- The flexible piece between the two halves of a shaft coupling. It carries 370 Nm, reversing, without free play, and softens knocks.
- Each half has four metal jaws, 23 mm long, between diameters of 60 and 101 mm. Interleaved, they leave eight spaces centred at radius 38 mm, every 45°. Each is 18 mm wide between concave flanks of 12 mm radius.
- The jaws' roots have 3 mm radii. Pushed home, the two floors lie 24 mm apart, and each jaw's tip must stay 1 mm off the opposite floor.
- The shafts may be 1° and 0.1 mm out of line.
- 5 to 60 °C, indoors.
- 800 a year, so tooling should stay simple.

An elastomer gives the damping, and moulding suits the shape: TPU of 98 Shore A in a two-plate mould.

Eight barrel-shaped lobes join a ring of 59 mm, which clears the jaws' inner faces. Their flanks have a 12.3 mm radius, so each is squeezed 0.3 mm at the parting line. The 0.6° draft reduces that to 0.14 mm at the foot, still more than the 0.1 mm offset alone. Four lobes work each way, with 370 / (4 × 0.038) = 2.4 kN on each.

The body is 22 mm high. Nubs of 1 mm on both faces of every lobe keep the jaws' tips off the floors. At both ends the flanks are bevelled by 1.3 mm over 3.5 mm of height, or they would ride on the jaws' root radii.

Solid lobes 18 mm thick would cool slowly, so two slits, 1.5 mm wide and 9 mm deep, enter each lobe from either face. The longer one runs along the load and costs little section.

CAD program (CadQuery, mm):

```python
"""Spider."""

import math
import cadquery as cq

JAWS = 4
JAW_GAP = 1  # from a jaw's tip to the opposite face
LOBE_AT, LOBE_W, FLANK_R = 38, 18, 12  # a lobe is a lens between two arcs
LOBE_TURN = 90 / JAWS  # from a jaw's middle to the next lobe
PRELOAD = 0.3  # on each flank at the parting line, half of it at the drafted foot
SPIDER_D, SPIDER_H = 98, 22
SPIDER_RING_D, SPIDER_BORE = 59, 46.2
BEVEL_H, FLANK_BEVEL, TIP_BEVEL = 3.5, 1.3, 1
PARTING_Z = SPIDER_H - BEVEL_H
DRAFT = 0.6
NUB_D, NUB_TIP, NUB_AT = 6, 5, 34.5  # nubs keep the jaw gap
CORES = ((29, 4), (39, 8))  # radius and length of two thin cooling slits: in a lobe's root, and along its load
CORE_W, CORE_DEPTH = 1.5, 9


def barrel(radius, bevel):
    """A spider's outline in height: widest at the parting line, drafted below it, bevelled at both ends."""
    foot = radius - (PARTING_Z - BEVEL_H) * math.tan(math.radians(DRAFT))
    return (
        cq.Workplane("XZ")
        .polyline([(0, 0), (foot - bevel, 0), (foot, BEVEL_H), (radius, PARTING_Z), (radius - bevel, SPIDER_H),
                   (0, SPIDER_H)])
        .close()
        .revolve(360, (0, 0, 0), (0, 1, 0))
    )


flank = barrel(FLANK_R + PRELOAD, FLANK_BEVEL)
lobe = barrel(SPIDER_D / 2, TIP_BEVEL).rotate((0, 0, 0), (0, 0, 1), 180)
for side in (1, -1):
    lobe = lobe.intersect(
        flank.rotate((0, 0, 0), (0, 0, 1), side * 90).translate((LOBE_AT, side * (FLANK_R - LOBE_W / 2), 0))
    )
for z, way in ((0, -1), (SPIDER_H, 1)):
    lobe = lobe.union(
        cq.Solid.makeCone(NUB_D / 2, NUB_TIP / 2, JAW_GAP, cq.Vector(NUB_AT, 0, z), cq.Vector(0, 0, way))
    )

spider = barrel(SPIDER_RING_D / 2, TIP_BEVEL)
for i in range(2 * JAWS):
    spider = spider.union(lobe.rotate((0, 0, 0), (0, 0, 1), LOBE_TURN + i * 180 / JAWS))
for z, way in ((0, 1), (SPIDER_H, -1)):
    for radius, length in CORES:
        spider = (
            spider.copyWorkplane(cq.Workplane("XY", origin=(0, 0, z)))
            .polarArray(radius, LOBE_TURN, 360, 2 * JAWS)
            .slot2D(length, CORE_W, 90)
            .cutBlind(way * CORE_DEPTH, taper=DRAFT)
        )
spider = spider.cut(
    cq.Solid.makeCone(SPIDER_BORE / 2 + SPIDER_H * math.tan(math.radians(DRAFT)), SPIDER_BORE / 2, SPIDER_H)
)

result = spider
```
